Away from its test position, a breaker truck must keep its compartment door shut. A pivoted part in the cabinet does this. Datum: its 8 mm pivot pin; forward is toward the door.

- The door carries a level plate, 4 mm thick, its top 10 mm above the pivot. A slot in it, 12 mm wide, runs from 54.5 to 74.5 mm forward.
- In the test position a 6 mm pin, 19 mm behind and 13 mm below the pivot, must hold the part tipped 30° clear of the plate.
- As the truck leaves, that pin moves to 52 mm behind and 10 mm below. The part must then drop by its own weight.
- Someone may pull the door with 500 N; this must not lift the part out.
- In an emergency a rod from above, 43 mm behind the pivot, must free the door.
- Sideways there is 5.7 mm between neighbours.
- One a panel, 1,500 a year.

Everything happens in one plane, so a flat 5 mm plate will do, cut by laser from S235, tumbled and zinc plated.

The front arm rests on the door's plate, and a nose 12 mm wide drops 11 mm through the slot with 1.5 mm of play. The door pulls about 8 mm above the pivot, which turns the nose further down: a harder pull only seats it.

The arm is 14 mm deep. With 500 N acting 9 mm off its middle, bending gives 4,500 / 163 = 28 MPa and tension 7 MPa, little for S235.

The front is the heavier side, so the hook falls without a spring. Behind the pivot, a 35° slope meets the 6 mm pin and holds the hook up in test. The slope ends in a flat tail that reaches 54 mm back. The pin's far position clears it, and the emergency rod finds it at 43 mm.

The part in build123d (millimetres):

```python
"""Door hook. Its pivot is the origin, and the door lies toward -y. In the test position a 6 mm pin on the plug latch, a lever that the truck swings, holds its tail down;
else it lies on the door's plate, which pulls 8 above its pivot and so draws it in.
To trip the breaker by hand without control power, take out the screw in the sheet above the tail, press the tail down with a rod, open the door and push the breaker's trip button.
The rod only frees the door: until the button is pushed, the breaker stays closed."""

from math import cos, radians, sin
from build123d import *

def both(half, middle=0):
    return middle - half, middle + half


def polar(radius, angle, centre=(0, 0)):
    return centre[0] + radius * cos(radians(angle)), centre[1] + radius * sin(radians(angle))


X = Vector(1, 0, 0)
Y = Vector(0, 1, 0)
CUT = Mode.SUBTRACT
PIN_HOLE = 8.2
PLUG_LATCH_PIVOT = (66, 1585)
PLUG_LATCH_SWING = 20
HOOK_PIVOT, HOOK_SWING, DOOR_HOOK_T, DOOR_HOOK_W, DOOR_HOOK_DROP = (40, 1503), 30, 5, 12, 11
HOOK_THROAT = (-56, 10)
HOOK_DRIVER = (26, -92)
HOOK_TAIL = 54
HOOK_TAIL_SLOPE = 35


def across(axis, level=0):
    return Plane.YZ.offset(level) if axis == X else Plane.XZ.offset(-level) if axis == Y else Plane.XY.offset(level)


def rod(axis, span, d, centres=((0, 0),), mode=Mode.ADD):
    with BuildSketch(across(axis, span[0])) as section:
        with Locations(*centres):
            Circle(d / 2)
    extrude(section.sketch, span[1] - span[0], dir=axis, mode=mode)


def outline(plane, corners):
    """A closed sketch through corners (u, v) or (u, v, radius)."""
    with BuildSketch(plane) as section:
        Polygon(*(corner[:2] for corner in corners), align=None)
        for u, v, radius in (corner for corner in corners if len(corner) == 3):
            fillet(section.vertices().sort_by_distance((u, v, 0))[0], radius)
    return section.sketch


def slab(axis, span, corners, mode=Mode.ADD):
    extrude(outline(across(axis, span[0]), corners), span[1] - span[0], dir=axis, mode=mode)


plate, (throat, arm) = both(DOOR_HOOK_T / 2), HOOK_THROAT
nose, tip, top = throat - DOOR_HOOK_W, arm - DOOR_HOOK_DROP, arm + 14
pin = (Vector(HOOK_DRIVER).rotate(Axis.Z, -PLUG_LATCH_SWING) + Vector(PLUG_LATCH_PIVOT) - Vector(HOOK_PIVOT)).rotate(Axis.Z, HOOK_SWING)
root, knee = (polar(along, -HOOK_TAIL_SLOPE, polar(-3, 90 - HOOK_TAIL_SLOPE, (pin.X, pin.Y))) for along in (-9, 21))
with BuildPart() as hook:
    slab(X, plate, [(nose, top, 8), (nose, tip, 4), (throat, tip, 1), (throat, arm, 1), (throat + 20, arm, 6), (-8, -11, 10), (8, -11, 10), (knee[0] - 3, knee[1] - 7, 8),
                    (HOOK_TAIL, knee[1] - 7, 3), (HOOK_TAIL, knee[1], 2), (*knee, 3), (*root, 3), (4, top, 14)])
    rod(X, plate, PIN_HOLE, mode=CUT)

result = hook.part
```
